- Leads 42 A from a thin copper collector, just under a battery module's large face, to an M8 bolt in a well in its edge.
- Datum: the bolt's axis where it meets the well's flat nylon floor.
- Bolt: M8, into a nut set flush in the floor. A 2.9 mm tapping screw, 16 mm to the left as seen from outside with the collector's face up, holds the bar before the bolt is fitted.
- Collector: 0.3 mm copper, 42 mm wide. Its underside lies 33.95 mm from the bolt's axis, towards the face, and its end is 24 mm behind the floor. Laser welded.
- Saddle: 10 mm behind the floor a nylon web has a slot 20.3 mm wide, its floor 2 mm below the level of the collector's underside. It takes the bolt's tightening torque from the bar.
- Well's side: the wall towards the face, 15.5 to 18.4 mm from the bolt's axis, has a slot through which the bar is lowered into the well. The slot rises 2.7 mm from the level of the floor, and reaches 21.9 mm from the axis on the screw's side and 10.4 mm on the other.
- A cable lug on the bolt may be pulled outward with 156 N, 16 mm off the axis on the side away from the screw.
- Two per module, so 60,000 a year. Air up to 50 °C.

The saddle fixes the section at 20 × 2 mm. In copper that is 40 mm², and 42 A makes only 1.05 A/mm², so the bar adds little heat. It is pierced, trimmed and bent in a progressive die, then tinned for the bolted joint.

One right-angle bend does the job. The foot lies on the floor, and the leg runs 42 mm back from it, which gives an 18 mm lap under the collector. The inside radius is 2 mm, one thickness.

The foot extends to one side as an ear with a 3.4 mm hole for the small screw. The bolt hole is 8.4 mm. The leg has 0.15 mm of play on each side in the saddle, so it meets the slot before the bolt can turn the bar far.

The cable's pull passes through the bolt to its nut, and the wide foot bears on the floor against the prying.

The model, in build123d:

```python
"""Terminal bar."""

from build123d import *

LENGTH = 440
CELL_ROOM = 65.7
LIP_T = 1.1
FOIL_Z = CELL_ROOM / 2 + LIP_T
WELL_DEPTH = 26
WELL_X = LENGTH - WELL_DEPTH
BAR_W, BAR_T, BAR_R, BAR_FROM, BOLT_HOLE_D, SMALL_HOLE_D = 20, 2, 2, 372, 8.4, 3.4
EAR_Y = 16
EAR_EDGE = 5.5


def bent_strip(width, reach, drop, t, r):
    """A strip that runs along y on z = 0 and turns down; reach and drop are outside sizes."""
    with BuildPart() as strip:
        with BuildSketch(Plane.YZ) as section:
            Polygon((0, 0), (reach - t, 0), (reach - t, t - drop), (reach, t - drop), (reach, t), (0, t), align=None)
            fillet(section.vertices().sort_by_distance((reach, t))[0], r + t)
            fillet(section.vertices().sort_by_distance((reach - t, 0))[0], r)
        extrude(amount=width / 2, both=True)
    return strip.part


with BuildPart() as bar:
    add(bent_strip(BAR_W, FOIL_Z, WELL_X + BAR_T - BAR_FROM, BAR_T, BAR_R))
    with BuildSketch(), Locations((BAR_W / 2, 0)):
        RectangleRounded(BAR_W / 2 + EAR_Y + EAR_EDGE, BAR_W, BAR_R, align=(Align.MAX, Align.CENTER))
    extrude(amount=BAR_T)
    Hole(BOLT_HOLE_D / 2)
    with Locations((-EAR_Y, 0)):
        Hole(SMALL_HOLE_D / 2)

result = bar.part
```
